This pinion drives the plate of a vacuum control valve through a steel sector gear of module 0.8, cut for 96 teeth on the full circle, at a ratio of 4:1 and a centre distance of 48 mm. It sits on a gearmotor's 8 mm D-shaft, flattened by 0.5 mm over its outer 17 mm, which stands 21 mm out of the motor's face behind a pilot 1.6 mm high; the sector lies 12 to 20 mm from that face, and the motor goes in with the pinion already fitted, through a 22 mm bore. The gearmotor gives 2.5 N·m at most and turns 280° for a full swing in 1 s, back and forth for at least 150,000 cycles, in air below 60 °C, with little play because the plate's position is read at the motor; 400 a year.

Ratio and centre distance lead to 24 teeth: 0.8 × (96 + 24) / 2 = 48 mm. The tip diameter is then 20.8 mm, which still passes the 22 mm bore.

The blank is turned and reamed from 42CrMo4 in one chucking, so that the teeth can run true to the shaft. Then it is hobbed, and nitrided against wear. The hub is 17 mm across, just under the 17.2 mm root circle, so the hob runs out freely over it.

Teeth 10 mm wide overlap the 8 mm sector by 1 mm on each side, which allows for errors in height. The tooth force is 2.5 / 0.0096 = 260 N, and the root stress about 260 / (8 × 0.8 × 0.34) = 120 MPa, low for this steel. Each tooth is cut 0.04 mm thin, enough to run freely with little play.

An M4 set screw in the hub presses on the shaft's flat.

The part in build123d (millimetres):

```python
"""Pinion. Z = 0 is its toothed end, flush with the shaft's tip 21 mm from the motor's face; Z runs toward the motor."""

from math import acos, cos, degrees, pi, radians, tan
from build123d import *

MODULE = 0.8
PINION_TEETH = 24
BACKLASH = 0.04
PINION_T, PINION_HUB_D, PINION_L, PINION_SCREW_Z = 10, 17, 18, 14
MOTOR_SHAFT = 8
UP = (Align.CENTER, Align.CENTER, Align.MIN)


def bores(level, places, d, depth):
    """Holes that go down from a height or plane, or up if the depth is negative."""
    plane = level if isinstance(level, Plane) else Plane.XY.offset(level)
    hole = Solid.make_cylinder(d / 2, abs(depth), Plane.XY.offset(min(0, -depth)))
    return [plane.location * (at if isinstance(at, Location) else Pos(at)) * hole for at in places]


def tooth_gaps(teeth, which):
    """Gaps between involute teeth of 20 degrees; tooth 0 points along +X."""
    pitch = MODULE * teeth / 2
    base, root = pitch * cos(radians(20)), pitch - 1.25 * MODULE
    roll = lambda r: tan(acos(min(1, base / r))) - acos(min(1, base / r))
    half = lambda r: degrees(pi / 2 / teeth + BACKLASH / 2 / pitch + roll(r) - roll(pitch))
    radii = [root + 0.5 * MODULE * k for k in range(6)]
    left, right = ([Vector(r, 0).rotate(Axis.Z, side * half(r)) for r in radii] for side in (1, -1))
    gap = Face(Wire([Edge.make_spline(right), Edge.make_line(right[-1], left[-1]), Edge.make_spline(left[::-1]), Edge.make_line(left[0], right[0])]))
    return [Rot(0, 0, (k + 0.5) * 360 / teeth) * gap for k in which]


with BuildPart() as pinion:
    with BuildSketch():
        Circle(MODULE * (PINION_TEETH / 2 + 1))
        add(tooth_gaps(PINION_TEETH, range(PINION_TEETH)), mode=Mode.SUBTRACT)
    extrude(amount=PINION_T)
    Cylinder(PINION_HUB_D / 2, PINION_L, align=UP)
    Hole(MOTOR_SHAFT / 2)
    add(bores(Plane.YZ, [(0, PINION_SCREW_Z)], 4, -PINION_HUB_D), mode=Mode.SUBTRACT)

result = pinion.part
```
